- Ends the right wing of a 2.5 kg survey drone that lands on its belly and then leans on one wing tip.
- Datum: x forward from the wing's apex, distances out from the centreline, heights from the chord plane, which is about 71 mm above the ground.
- Joint to the outer wing at 578 mm: E205 section, chord from x −60 to −186, trailing edge 1 mm thick.
- The wing's end is a 1.4 mm collar, free inside for 11 mm at x −71 to the nose, and for 9 mm, as far as a slanting web, at x −145 to −99.
- Two 6 mm carbon tubes at x −76 and −94, height 2.6 mm, stand 12 mm out of the joint.
- The aileron ends 0.8 mm short of the joint, behind x = −147; it must not touch the ground.
- Total reach at most 750 mm from the centreline.
- Lift at 4 g: about 4 N.
- 100 a year.

Ground contact settles the shape more than the 4 N of lift does. I let the tip droop by 27 mm over its 79 mm length, so that it touches well before the aileron, and rake the leading edge back from x −60 to −146, so that grass slides off. The last 12 mm is solid; the rest has a 1.0 mm wall.

It is sintered in PA12, which gives the twisted, drooping skin without a mould, standing on its joint.

Two hollow spigots, 8 mm long, lap inside the wing's collar with 0.15 mm for glue. They stand ahead of the tubes and behind them, and a 2 mm flange backs the joint. The tube bores are 6.3 mm wide and 14.5 mm deep, 2.5 mm more than the tubes need, so the seam closes before a tube bottoms. A 4 mm hole through each floor lets out powder and air. Beside the aileron a 1 mm wall closes the end.

CAD program (CadQuery, mm):

```python
"""Right wing tip: x forward, y up from the chord plane, z out from the centreline."""

import math
import cadquery as cq

WEB = 0.8
WALL = 1.0
LAP = 8
FLANGE = 2
FIT, LEAD_IN = 0.3, 0.4  # play of a printed bore or pocket; chamfer at its mouth
END_ROOM, POWDER_HOLE = 2.5, 4  # a blind bore is this much deeper than its tube goes; escape holes for powder, air and glue
STATIONS = [0, 1.1, 4, 11, 21.5, 34, 48, 63, 82, 100]
E205 = ((0, 1.6, 3.4, 5.8, 7.6, 8.2, 7.4, 5.5, 2.8, 0), (0, -1.0, -1.7, -2.3, -2.4, -2.2, -1.8, -1.3, -0.7, 0))
EDGE = 1.0  # trailing edges are blunt
ROOT = 120
MIDDLE = 339
OUTER = 578
WING_PLAN = [(ROOT, -14, -223), (OUTER, -60, -186)]
WING_TIP = [(*WING_PLAN[1], 0, 0, 0), (599, -63, -189, -2, 7, 2), (617, -72, -193, -6, 15, 4.5), (631, -85, -194, -13, 22, 5.5),
            (645, -104, -189, -20, 24, 5), (653, -126, -178, -25, 24, 4), (657, -146, -163, -27, 22, 3)]
TUBE_X, TUBE_Y, TUBE, TUBE_START = (-76, -94), 2.6, (6, 4, 400), 190
WING_SPIGOTS = [(-71, -55), (-144, -99)]  # their places along the chord
LAP_PLAN = [(span, *WING_PLAN[1][1:]) for span in (ROOT, OUTER)]  # the tip's lap runs parallel, so that it slides in
COLLAR = 1.4  # wall of the outer wing round the spigots
HINGE_GAP = 1.0
AILERON_HINGE = cq.Location((-153.5, 2.6, MIDDLE), (0, 1, 0), 1.5)


def block(xs, ys, zs):
    size = [abs(b - a) for a, b in (xs, ys, zs)]
    return cq.Workplane("XY", origin=(min(xs), min(ys), min(zs))).box(*size, centered=False)


def glide(xs, ys, x):
    """A smooth curve through the points of a table."""
    rates = [(b - a) / (q - p) for a, b, p, q in zip(ys, ys[1:], xs, xs[1:])]
    slopes = [rates[0], *((p * (c - b) + q * (b - a)) / (c - a) for p, q, a, b, c in zip(rates, rates[1:], xs, xs[1:], xs[2:])), rates[-1]]
    k = min(max(sum(a <= x for a in xs) - 1, 0), len(xs) - 2)
    h = xs[k + 1] - xs[k]
    t = (x - xs[k]) / h
    return (1 - t) ** 2 * ((1 + 2 * t) * ys[k] + t * h * slopes[k]) + t * t * ((3 - 2 * t) * ys[k + 1] + (t - 1) * h * slopes[k + 1])


def inward(curve, x, wall, step=0.01):
    return curve(x) - wall * math.hypot(1, (curve(x + step) - curve(x)) / step)


def edges_at(plan, span):
    (s0, *inner), (s1, *outer) = plan
    return [a + (b - a) * (span - s0) / (s1 - s0) for a, b in zip(inner, outer)]


def aerofoil(foil, lead, trail, wall=0):
    """Points from the upper trailing edge round the nose to the lower one; with a wall, those of the room inside."""
    chord, roots = lead - trail, [math.sqrt(u / 100) for u in STATIONS]
    upper, lower = [lambda d, ys=ys, s=s: glide(roots, ys, math.sqrt(d / chord)) * chord / 100 + s * EDGE / 2 * d / chord for ys, s in zip(foil, (1, -1))]
    first, last = 2 * wall, chord
    while wall and upper(last) - lower(last) < 2 * wall + EDGE:
        last -= 0.05
    back = [first + (last - first) * (1 - math.cos(math.radians(12 * k))) / (1 - math.cos(math.radians(144))) for k in range(13)]
    top = [(lead - d, inward(upper, d, wall)) for d in back]
    low = [(lead - d, inward(lower, d, -wall)) for d in back]
    return top[:0:-1] + [(top[0][0], (top[0][1] + low[0][1]) / 2)] + low[1:]


def ring(points, z=0):
    points = [cq.Vector(x, y, z) for x, y in points]
    spline = cq.Edge.makeSpline(points, parameters=list(range(len(points))))
    return cq.Wire.assembleEdges([spline, cq.Edge.makeLine(points[-1], points[0])])


def section(foil, plan, span, wall=0):
    return ring(aerofoil(foil, *edges_at(plan, span), wall), span)


def panel(foil, plan, start, end, wall=0):
    return cq.Workplane(obj=cq.Solid.makeLoft([section(foil, plan, span, wall) for span in (start, end)], True))


def tip(foil, rows, wall=0):
    """A wing or tail tip; its room stops two rows short of the end, and a ring close to the seam keeps the skin fair there."""
    rings = []
    for k in (0, 0.5, *range(1, 2 * len(rows) - (5 if wall else 1))):
        span, lead, trail, droop, roll, washout = [glide(range(len(rows)), column, k / 2) for column in zip(*rows)]
        place = (
            cq.Location((lead, droop, span))
            * cq.Location((0, 0, 0), (1, 0, 0), roll)
            * cq.Location((0, 0, 0), (0, 0, 1), -washout)
        )
        rings.append(ring(aerofoil(foil, 0, trail - lead, wall)).moved(place))
    return cq.Workplane(obj=cq.Solid.makeLoft(rings))


def behind(hinge, distance):
    """All that lies further than this behind a hinge line."""
    return cq.Workplane(obj=block((-90, -distance), (-25, 25), (-20, 320)).val().moved(hinge))


def between(start, end):
    return block((-520, 10), (-40, 40), (start, end))


def surface_gap(hinge, start, end, wall=0):
    """The cut-out for a control surface; with a wall."""
    return behind(hinge, -HINGE_GAP / 2 - wall).intersect(between(start - wall, end + wall))


def webs(xs, start, end, thick=WEB + 0.1):
    """Straight webs from the lower skin to the upper."""
    return (
        cq.Workplane("XY", origin=(0, 0, start))
        .pushPoints([(x, 6) for x in xs])
        .rect(thick, 45)
        .extrude(end - start)
    )


def bores(xs, y, d, start, end):
    return (
        cq.Workplane("XY", origin=(0, 0, start))
        .pushPoints([(x, y) for x in xs])
        .circle(d / 2)
        .extrude(end - start)
    )


def spigots():
    """Hollow spigots that lap inside the outer wing's collar, ahead of its tubes and behind them."""
    depth, span = COLLAR + FIT / 2, (OUTER - LAP - 2, OUTER + LAP + 2)
    lap = cq.Workplane(obj=cq.Solid.makeLoft(
        [section(E205, LAP_PLAN, OUTER - z, wall) for z, wall in ((-FLANGE, depth), (LAP - 1, depth), (LAP, depth + LEAD_IN))], True
    ))
    room = panel(E205, LAP_PLAN, OUTER - LAP - 1, OUTER + LAP + 1, depth + WALL)
    return [
        lap.intersect(block((aft, front), (-20, 20), span))
        .cut(room.intersect(block((aft + WALL, front - WALL), (-20, 20), span)))
        for aft, front in WING_SPIGOTS
    ]


def make_right_wing_tip():
    end = TUBE_START + TUBE[2] + END_ROOM
    bore = TUBE[0] + FIT
    flange = between(OUTER - 1, OUTER + FLANGE).cut(panel(E205, WING_PLAN, OUTER - 2, OUTER + FLANGE + 1, FLANGE))
    room = (
        tip(E205, WING_TIP, WALL)
        .cut(webs(TUBE_X, OUTER - 1, end + 2))
        .cut(surface_gap(AILERON_HINGE, MIDDLE, OUTER, WALL))
        .cut(bores(TUBE_X, TUBE_Y, bore + 2 * WALL, OUTER - 1, end + 2))
        .cut(flange)
    )
    wing = tip(E205, WING_TIP).cut(room)
    for spigot in spigots():
        wing = wing.union(spigot)
    wing = wing.cut(bores(TUBE_X, TUBE_Y, bore, OUTER - 1, end))
    for x in TUBE_X:  # lead-ins
        wing = wing.cut(cq.Workplane(obj=cq.Solid.makeCone(
            bore / 2 + LEAD_IN, bore / 2 - 0.1, LEAD_IN + 0.1, cq.Vector(x, TUBE_Y, OUTER), cq.Vector(0, 0, 1)
        )))
    return wing.cut(bores(TUBE_X, TUBE_Y, POWDER_HOLE, end - 1, end + 2.5))  # through each floor


result = make_right_wing_tip()
```
